A strap 50 mm wide and up to 3 mm thick is threaded between two of these and wound up on them; 200,000 are made a year for a lashing ratchet. From the middle of the strap outward, the pair turns in 22.4 mm holes in the frame at 27 to 30 mm, drives toothed wheels at 30.3 to 36.3 mm, each with a 4.7 mm web that keeps the two apart, and carries the handle's plates at 36.6 to 39.1 mm. A 3.5 mm pin across the pair at 42 mm on each side keeps it in place. The strap pulls with 25 kN, at any angle to the gap, and twists the pair with 500 N m. Wheels must fit in one phase only, and the pieces are pushed endways through the whole stack at assembly.

One constant section can be bearing, key and strap clamp at once. I take a 22 mm circle less a 5 mm gap, which leaves each half 8.5 mm thick. The piece is cropped from half-round wire of 23MnB4, with no slot to mill.

The flat's edges are rounded to 2.5 and 1.5 mm. That spares the strap, and the difference keeps a wheel from going on half a turn out of phase.

The ends are coined to a 45° cone as a lead-in through the stack. Length is 94 mm, which leaves 5 mm beyond each pin's centre. The pin holes are 3.7 mm.

The weak case is a pull square to the gap, when the strap presses one half towards the other. The frame's round holes can't hold it back; the wheels' webs do, at 33.3 mm on average. That half takes 12.5 kN × 20.8 mm = 260 N m on 134 mm³, about 1,940 MPa. Even hardened to 44 HRC it takes a set there, and with a 3 mm strap it can bow 1.7 mm before it bears on the other half through the strap. So the part as drawn misses the 25 kN at this angle. It must become a 25 mm circle less a 4 mm gap, hardened to 44 HRC: 260 N m on 242 mm³ is about 1,070 MPa, which it bears without a set. The holes in the frame and the handle's plates, the wheels and the pins must be changed to suit.

The part in OpenSCAD (millimetres):

```openscad
// Spindle half.

$fn = 96;

SPINDLE_D = 22;
SPINDLE_L = 94;
WEB_SLOT = 5;
SPINDLE_EDGES = [2.5, 1.5];  // unequal, so that no wheel goes on half a turn out of phase
POINT_AT = 3;  // the ends are coined to a 45 degree cone, as a lead-in: its axis
POINT_R = 7.2;  // and its small radius
PIN_HOLE = 3.7;
PIN_Y = 42;

// An outline's corners from those on one side of the x axis.
function both_sides(half) = concat(
    [for (p = half) [p.x, -p.y]],
    [for (i = [len(half) - 1 : -1 : 0]) half[i]]
);

// The outline that is turned about the cones' axis, to give both ends their lead-in.
function spindle_points() =
    let (end = SPINDLE_L / 2, reach = SPINDLE_D / 2)
    both_sides([[0, end], [POINT_R, end], [reach, end + POINT_R - reach]]);

flat_x = WEB_SLOT / 2;

// Centre of an edge's fillet, which touches the flat and the round; side is -1 or 1.
function fillet_centre(r, side) =
    let (x = flat_x + r)
    [x, side * sqrt(pow(SPINDLE_D / 2 - r, 2) - x * x)];

// Points of an arc; skip leaves out that many at each end.
function arc(centre, r, from, to, skip = 0) =
    let (steps = ceil($fn * (to - from) / 360))
    [for (i = [skip : steps - skip])
        let (a = from + (to - from) * i / steps)
        centre + r * [cos(a), sin(a)]];

module half() {
    low = fillet_centre(SPINDLE_EDGES[0], -1);
    high = fillet_centre(SPINDLE_EDGES[1], 1);
    low_a = atan2(low.y, low.x);
    high_a = atan2(high.y, high.x);

    rotate([90, 0, 0])
        linear_extrude(height = SPINDLE_L, center = true)
            polygon(concat(
                arc(low, SPINDLE_EDGES[0], -180, low_a),
                arc([0, 0], SPINDLE_D / 2, low_a, high_a, skip = 1),
                arc(high, SPINDLE_EDGES[1], high_a, 180)
            ));
}

module points() {
    translate([POINT_AT, 0, 0])
        rotate([90, 0, 0])
            rotate_extrude()
                polygon(spindle_points());
}

module pin_holes() {
    for (y = [-PIN_Y, PIN_Y])
        translate([0, y, 0])
            rotate([0, 90, 0])
                cylinder(d = PIN_HOLE, h = SPINDLE_D);
}

difference() {
    intersection() {
        half();
        points();
    }
    pin_holes();
}
```
